At each end of a gantry's bridge, this plate closes off the bellows that protect the rails and carries the inner edge of a sheet end cover. All positions are from the axis of the beam, a 250 mm square steel tube with 20 mm corners that passes through the plate.

The bellows frame covers 193 up and down, 196 to the front and 60 to the back. Its M5 screws are at 179 up and down, 72 behind, and at 100 up and down, 208 in front. The cover is 444 wide, weighs about 11 kg, and lies on top at 200 with M5 screws 150 to front and back. A bundle of cables, 60 high and 25 wide, passes centred 171 behind and 10 below the axis. Spray reaches the plate; 24 are needed yearly.

Loads are small here, so the threads choose the thickness. The cover's screws enter the plate's upper edge, and 12 mm leaves 3.5 of metal on each side of an M5. The same 12 mm gives the bellows screws full threads without nuts.

The plate is laser-cut from S235, because it is welded to a steel beam. Its opening follows the tube with 20 mm corners, so the weld can run all round. At 250 square it would have no play, and a cold-formed tube of this size may measure 1.5 over, so the plate might not slide on. The opening is therefore 252 square, for a true tube. The tube is measured before the plate is cut, and if it is over size, the opening is made 2 wider and 2 higher than its largest measure. Shims keep the gap of 1 even on each side while the plate is tacked, so that the cover's screws meet their threads, and the weld closes it. Outside it is 444 wide like the cover, up to 200 where the cover lies, and down to 195, just past the bellows frame.

The cable window is 70 x 80 with 8 mm corners. It begins 15 behind the beam, which leaves a web for the weld, and gives the bundle room to be threaded with its edges off the steel. Cut edges are broken before painting. Both ends of the bridge take the same plate.

CAD program (FreeCAD, mm):

```python
"""Bellows plate."""

import math
import FreeCAD as App
import Part
from FreeCAD import Vector

X, Z = Vector(1, 0, 0), Vector(0, 0, 1)


def both(v):
    return (-v, v)


PITCH = {3: 0.5, 4: 0.7, 5: 0.8, 6: 1, 8: 1.25, 10: 1.5, 12: 1.75, 24: 3}
TUBE_WALL = 10
END_COVER_SCREWS = both(150)
BRIDGE = 250
TUBE_GAP = 1  # on each side of a true tube; for one over size, the opening is cut 2 over its largest measure
END_THICK = 12
END_HALF = 222
END_HIGH = 200
CABLE_WINDOW = ((132, 210), (-52, 28))
Y_BELLOWS = (193, -196, 60, 28, ((-179, 72), (179, 72), (-100, -208), (100, -208)))


def rod(points, out, d, length):
    """Cylinders that stand on the points."""
    return [Part.makeCylinder(d / 2, length, p, out) for p in points]


def bore(points, out, d, depth):
    return rod(points, -out, d, depth)


def drilled(points, out, d, depth):
    """A blind hole with the drill's point."""
    tip = d / 2 / math.tan(math.radians(59))
    return bore(points, out, d, depth) + [Part.makeCone(d / 2, 0, tip, p - out * depth, -out) for p in points]


def tapped(points, out, m, depth):
    """A blind thread, drilled three pitches deeper."""
    return bore(points, out, m, depth) + drilled(points, out, round(m - PITCH[m], 2), depth + 3 * PITCH[m])


def slab(ys, zs, span, radius=0):
    """A rectangle in (y, z) with rounded corners, extruded along X over the span."""
    box = Part.makeBox(span[1] - span[0], ys[1] - ys[0], zs[1] - zs[0], Vector(span[0], ys[0], zs[0]))
    if radius:
        corners = [e for e in box.Edges if e.BoundBox.YLength < 0.01 and e.BoundBox.ZLength < 0.01]
        box = box.makeFillet(radius, corners)
    return box


def y_ears(x):
    return [Vector(x, y, z) for z, y in Y_BELLOWS[4]]


p = slab(both(END_HALF), (-195, END_HIGH), both(END_THICK / 2))
p = p.cut(slab(both(BRIDGE / 2 + TUBE_GAP), both(BRIDGE / 2 + TUBE_GAP), both(END_THICK), 2 * TUBE_WALL))
p = p.cut(slab((CABLE_WINDOW[0][0] + 8, CABLE_WINDOW[0][1]), CABLE_WINDOW[1], both(END_THICK), 8))
for tool in bore(y_ears(END_THICK / 2), X, 5, END_THICK):
    p = p.cut(tool)
for tool in tapped([Vector(0, y, END_HIGH) for y in END_COVER_SCREWS], Z, 5, 12):
    p = p.cut(tool)

result = p.removeSplitter()
Part.show(result)
```
